A fan-cooled power module needs the upper half of its case, which also admits the air. Datum: middle of the rear edge, underside; x right, y forward, z up, in mm.
- Outside x ±61, top z 40, length 150.7.
- Base, 1.2 sheet: left wall outermost, up to z 14.4; right wall stepped in, outer face at x 59.8 from z 27.1 to 37.5.
- M3 countersunk screws with a small head, 4.9 across, as (y, z): left (21, 11), (124, 11) thread into this piece; right (21, 33), (68, 33) and left (144, 29) pass through it.
- Fans fill x ±40 from y 131, full height.
- Right wall: rivet heads 1.2 high at y 80 and 94, z 32.5; a tooth at y 129.5 to 138.5, z 31 to 36.6.
- Front panel: left tab inside the base wall from y 139; right ear flush with the outside from y 144.5, above z 30.5.
- Rear: at least 5.9 l/s enters; a circuit board leaves at z 4 to 5.6.
- Yearly need: 20,000.

Most of the shape follows from the base. On the right a plain skirt hangs outside its wall to z 28.2. On the left the wall steps in by one thickness between z 17.1 and 15 and ends as a lip at z 7.5, behind the base's short wall. Both sides stay flush. The sheet is 1.2 mm aluminium 5052-H32 from a progressive die, with collars that give the two left screws 2.4 mm of thread.

The air comes through a rear flange, 114 wide, which ends at z 14 and leaves the board's edge free. It has 18 slots, 4.2 wide at 6.05 pitch. They run up over the bend and 4.4 mm into the roof, so they are open right up to the roof and no slot ends in the bend. The rear face alone opens about 1,700 mm², which means 3.5 m/s at 5.9 l/s.

Notches in the skirt let the rivet heads sit within its thickness and let the tooth and the panel's ear through. The lip is cut away from y 137 for the left tab.

The model, in CadQuery:

```python
"""Cover."""

from math import radians, tan
import cadquery as cq

WIDTH, HEIGHT, LENGTH = 122, 40, 152.5
SHEET, BEND_R, JOGGLE_ANGLE = 1.2, 1.2, 30
SIDE, CASE_END = WIDTH / 2, 150.7
INNER = SIDE - 1.5 * SHEET  # middle of the inner layer of a lap
JOGGLE = SHEET / tan(radians(JOGGLE_ANGLE))
MITRE = SHEET / 2 * tan(radians(JOGGLE_ANGLE / 2))  # shift of the joggle's corners on the faces of the sheet
SKIRT, COVER_JOGGLE, LIP, LIP_END = 28.2, 17.1, 7.5, 137
COVER_OUTSIDE = [
    (-SIDE + SHEET, LIP),
    (-SIDE + SHEET, COVER_JOGGLE - JOGGLE - MITRE),
    (-SIDE, COVER_JOGGLE - MITRE),
    (-SIDE, HEIGHT),
    (SIDE, HEIGHT),
    (SIDE, SKIRT),
]
COVER_INSIDE = [
    (-SIDE + 2 * SHEET, LIP),
    (-SIDE + 2 * SHEET, COVER_JOGGLE - JOGGLE + MITRE),
    (-SIDE + SHEET, COVER_JOGGLE + MITRE),
    (-SIDE + SHEET, HEIGHT - SHEET),
    (SIDE - SHEET, HEIGHT - SHEET),
    (SIDE - SHEET, SKIRT),
]
FLANGE_W, FLANGE_FOOT, FLANGE_CORNER = 114, 14, 2.5
RELIEF_W, RELIEF_L = 1.2, 3  # bend reliefs beside the flange
FLANGE_OUTSIDE = [(0, FLANGE_FOOT), (0, HEIGHT), (RELIEF_L, HEIGHT)]
FLANGE_INSIDE = [(SHEET, FLANGE_FOOT), (SHEET, HEIGHT - SHEET), (RELIEF_L, HEIGHT - SHEET)]
VENTS, VENT_PITCH, VENT_W, VENT_FOOT, VENT_BACK = 18, 6.05, 4.2, 17, 4.4
NOTCH_W, NOTCH_Y = 81, 130.8  # the fans are as high as the case and fill a notch in roof and floor
THREAD, SCREW_HOLE = 3, 3.2  # M3 case screws: thread and clearance hole
SINK_D = 4.9
COLLAR_H = 1.2
SKIRT_SCREWS, LIP_SCREWS = [(21, 33), (68, 33)], [(21, 11), (124, 11)]
LEFT_TAB_SCREWS = [(144, 8), (144, 29)]
EAR_END = 144.5
RIVET_NOTCH = (77, 97)
RIVET_NOTCH_TOP = 35
WINDOW_Y = 128.5
WINDOW_Z = (30.5, 37.2)


def round_bends(sheet, centres, r):
    """Round the edges of a folded sheet that have these midpoints."""
    edges = [sheet.edges(cq.selectors.NearestToPointSelector(at)).val() for at in centres]
    return sheet.newObject(edges).fillet(r)


def block(xs, ys, zs):
    return cq.Workplane("XY", origin=(xs[0], ys[0], zs[0])).box(
        xs[1] - xs[0], ys[1] - ys[0], zs[1] - zs[0], centered=False
    )


bend = BEND_R + SHEET
cover = cq.Workplane("XZ").polyline(COVER_OUTSIDE + COVER_INSIDE[::-1]).close().extrude(-CASE_END)
cover = round_bends(cover, [(x, CASE_END / 2, z) for x, z in COVER_OUTSIDE[1:2] + COVER_INSIDE[2:5]], BEND_R)
cover = round_bends(cover, [(x, CASE_END / 2, z) for x, z in COVER_INSIDE[1:2] + COVER_OUTSIDE[2:5]], bend)

# rear flange, with the vents running over its bend
flange = cq.Workplane("YZ").polyline(FLANGE_OUTSIDE + FLANGE_INSIDE[::-1]).close().extrude(FLANGE_W / 2, both=True)
flange = round_bends(flange, [(0, *FLANGE_INSIDE[1])], BEND_R)
flange = round_bends(flange, [(0, *FLANGE_OUTSIDE[1])], bend)
flange = flange.edges("|Y").edges("<Z").fillet(FLANGE_CORNER)
cover = cover.cut(
    block((-FLANGE_W / 2 - RELIEF_W, FLANGE_W / 2 + RELIEF_W), (0, RELIEF_L), (HEIGHT - SHEET, HEIGHT))
).union(flange)
vent_slots = (
    cq.Workplane("XZ", origin=(0, 0, HEIGHT))
    .rarray(VENT_PITCH, 1, VENTS, 1)
    .slot2D(2 * (HEIGHT - VENT_FOOT), VENT_W, 90)
    .extrude(-(VENT_BACK - VENT_W / 2))
)
vent_ends = (
    cq.Workplane("XY", origin=(0, VENT_BACK - VENT_W / 2, HEIGHT))
    .rarray(VENT_PITCH, 1, VENTS, 1)
    .circle(VENT_W / 2)
    .extrude(-bend)
)
cover = cover.cut(vent_slots).cut(vent_ends)

# notches for the fans, the rivets, the tooth and the panel's tabs
cover = (
    cover.cut(block((-NOTCH_W / 2, NOTCH_W / 2), (NOTCH_Y, LENGTH), (HEIGHT - SHEET, HEIGHT)))
    .cut(block((INNER, SIDE), RIVET_NOTCH, (SKIRT, RIVET_NOTCH_TOP)))
    .cut(block((INNER, SIDE), (WINDOW_Y, LENGTH), (SKIRT, WINDOW_Z[1])))
    .cut(block((SIDE - bend, SIDE), (EAR_END - 0.5, LENGTH), (SKIRT, HEIGHT)))
    .cut(block((-SIDE, -INNER + SHEET), (LIP_END, LENGTH), (LIP, COVER_JOGGLE + 1)))
)

# countersunk holes in the right and left walls
cover = (
    cover.copyWorkplane(cq.Workplane("YZ", origin=(SIDE, 0, 0)))
    .pushPoints(SKIRT_SCREWS)
    .cskHole(SCREW_HOLE, SINK_D, 90, depth=SHEET)
)
cover = (
    cover.copyWorkplane(cq.Workplane("ZY", origin=(-SIDE, 0, 0)))
    .pushPoints([(z, y) for y, z in LEFT_TAB_SCREWS[1:]])
    .cskHole(SCREW_HOLE, SINK_D, 90, depth=SHEET)
)

# threaded collars inside the lip
lip_screws = cq.Workplane("ZY", origin=(-SIDE + SHEET, 0, 0)).pushPoints([(z, y) for y, z in LIP_SCREWS])
collars = lip_screws.circle((THREAD + SHEET) / 2).extrude(-(SHEET + COLLAR_H))
threads = lip_screws.circle(THREAD / 2).extrude(-(SHEET + COLLAR_H))
cover = cover.union(collars).cut(threads)

result = cover
```
